- Drives the large gear that turns a robot's base reducer. Datum: the motor's mounting face, distances along its shaft.
- Motor shaft: pointing down, Ø35, 79 long, with a 10 x 8 key and an M12 thread in its end.
- Mating gear: module 2, 115 teeth, straight, 20°, 22 wide, lying from 135 to 157. Centre distance 150.
- A ball bearing of 55 x 80 x 13 can sit in the housing from 78 to 91. The part enters with the motor through that Ø80 seat.
- Peak torque 30 N m, both ways, up to 3000 rpm.
- Runs in grease; 300 a year.

A centre distance of 150 with a 115-tooth gear of module 2 leaves 35 teeth. Their tip diameter is 74, which passes the Ø80 seat.

The teeth work about 67 mm beyond the end of the motor's shaft. I make the pinion a long sleeve with a ground seat for the 55 mm bearing just past the shaft's end, so that the motor's shaft doesn't have to hold the tooth force of 30/0.035 = 860 N on its own. A Ø60 shoulder locates the bearing.

The sleeve has a keyed Ø35 bore. Beyond the shaft it opens to Ø46, so a screw and a large washer on the shaft's end can hold the pinion up. An M8 set screw secures it as well.

The blank is turned from 16MnCr5, hobbed, case-hardened and ground at its fits. At 3000 rpm the teeth run at 11 m/s, and a hard surface resists that wear. They are 26 wide, 2 more than the gear at each side.

CAD program (CadQuery, mm):

```python
"""J1 pinion."""

from math import acos, cos, degrees, pi, radians, sin, tan
import cadquery as cq

GRIP = 0.012
KEY = (10, 8, 5)  # DIN 6885 for the shaft of 35: width, height, seat
BEARING = (55, 80, 13)  # 6911


def polar(r, angle):
    return r * cos(radians(angle)), r * sin(radians(angle))


def spaced(count, start=0):
    return [start + 360 * k / count for k in range(count)]


MOTOR_SHAFT, MOTOR_SHAFT_L = 35, 79  # 3 kW
MODULE = 2
PINION_TEETH = 35
BACKLASH = 0.1
GEAR_Z = 258
GEAR_W = 22
J1_MOTOR_Z = 415


def flank_angle(teeth, r, module=MODULE, backlash=BACKLASH):
    """Half the angle that an involute tooth takes up at radius r."""
    pitch_r, involute = module * teeth / 2, lambda a: tan(a) - a
    base = pitch_r * cos(radians(20))
    return degrees((pi * module / 2 - backlash) / (2 * pitch_r) + involute(radians(20)) - involute(acos(min(base / r, 1))))


def spur_gaps(teeth, z0, z1):
    pitch_r, half = MODULE * teeth / 2, 180 / teeth
    flank = [(r, flank_angle(teeth, r) - half) for r in (pitch_r - MODULE, pitch_r, pitch_r + 1.1 * MODULE)]
    root = (pitch_r - 1.25 * MODULE, 0.45 * flank[0][1])
    left = [polar(r, a) for r, a in flank]
    right = [polar(r, -a) for r, a in flank]
    cutter = (
        cq.Workplane("XY", origin=(0, 0, z0))
        .moveTo(*left[0])
        .threePointArc(left[1], left[2])
        .lineTo(*right[2])
        .threePointArc(right[1], right[0])
        .lineTo(*polar(root[0], -root[1]))
        .lineTo(*polar(*root))
        .close()
        .extrude(z1 - z0)
        .val()
    )
    return cq.Compound.makeCompound([cutter.rotate((0, 0, 0), (0, 0, 1), a) for a in spaced(teeth, half)])


PINION_Z0, PINION_Z1, PINION_HUB = J1_MOTOR_Z - GEAR_Z - GEAR_W - 2, J1_MOTOR_Z - GEAR_Z + 2, 54  # from the motor's face
PINION_BEARING_Z = MOTOR_SHAFT_L - 1  # a bearing in the housing, so that the motor's shaft doesn't hold the teeth's force alone
END_WASHER = (13.5, 44, 4)  # ISO 7094: screwed to the shaft's end, it carries the pinion

# radii and heights of the turned blank
START = 10
EDGE, JOURNAL_EDGE = 0.5, 0.2
hub_r, journal_r, collar_r = PINION_HUB / 2, (BEARING[0] + GRIP) / 2, 30
tip_r = MODULE * (PINION_TEETH + 2) / 2
bore_r, washer_r = MOTOR_SHAFT / 2, (END_WASHER[1] + 2) / 2
journal_z0, journal_z1 = PINION_BEARING_Z - 2, PINION_BEARING_Z + BEARING[2]

pinion = (
    cq.Workplane("XZ")
    .polyline([
        (bore_r + EDGE, START),
        (hub_r - EDGE, START),
        (hub_r, START + EDGE),
        (hub_r, journal_z0),
        (journal_r - JOURNAL_EDGE, journal_z0),
        (journal_r, journal_z0 + JOURNAL_EDGE),
        (journal_r, journal_z1),
        (collar_r - EDGE, journal_z1),
        (collar_r, journal_z1 + EDGE),
        (collar_r, PINION_Z0),
        (tip_r - EDGE, PINION_Z0),
        (tip_r, PINION_Z0 + EDGE),
        (tip_r, PINION_Z1 - EDGE),
        (tip_r - EDGE, PINION_Z1),
        (washer_r + EDGE, PINION_Z1),
        (washer_r, PINION_Z1 - EDGE),
        (washer_r, MOTOR_SHAFT_L),
        (bore_r + EDGE, MOTOR_SHAFT_L),
        (bore_r, MOTOR_SHAFT_L - EDGE),
        (bore_r, START + EDGE),
    ])
    .close()
    .revolve(360, (0, 0, 0), (0, 1, 0))
)

# keyway
keyway_top = MOTOR_SHAFT / 2 + KEY[1] - KEY[2] + 0.3
keyway = cq.Workplane("XY", origin=(0, 0, START)).box(
    keyway_top, KEY[0], MOTOR_SHAFT_L - START, centered=(False, True, False)
)
pinion = pinion.cut(keyway)

# M8 through the hub's wall
pinion_tap = cq.Workplane("XZ", origin=(0, hub_r + 1, 40)).circle(8 / 2).extrude(11 + 1)
pinion = pinion.cut(pinion_tap)

# teeth
pinion = pinion.cut(spur_gaps(PINION_TEETH, PINION_Z0, PINION_Z1))

result = pinion
```
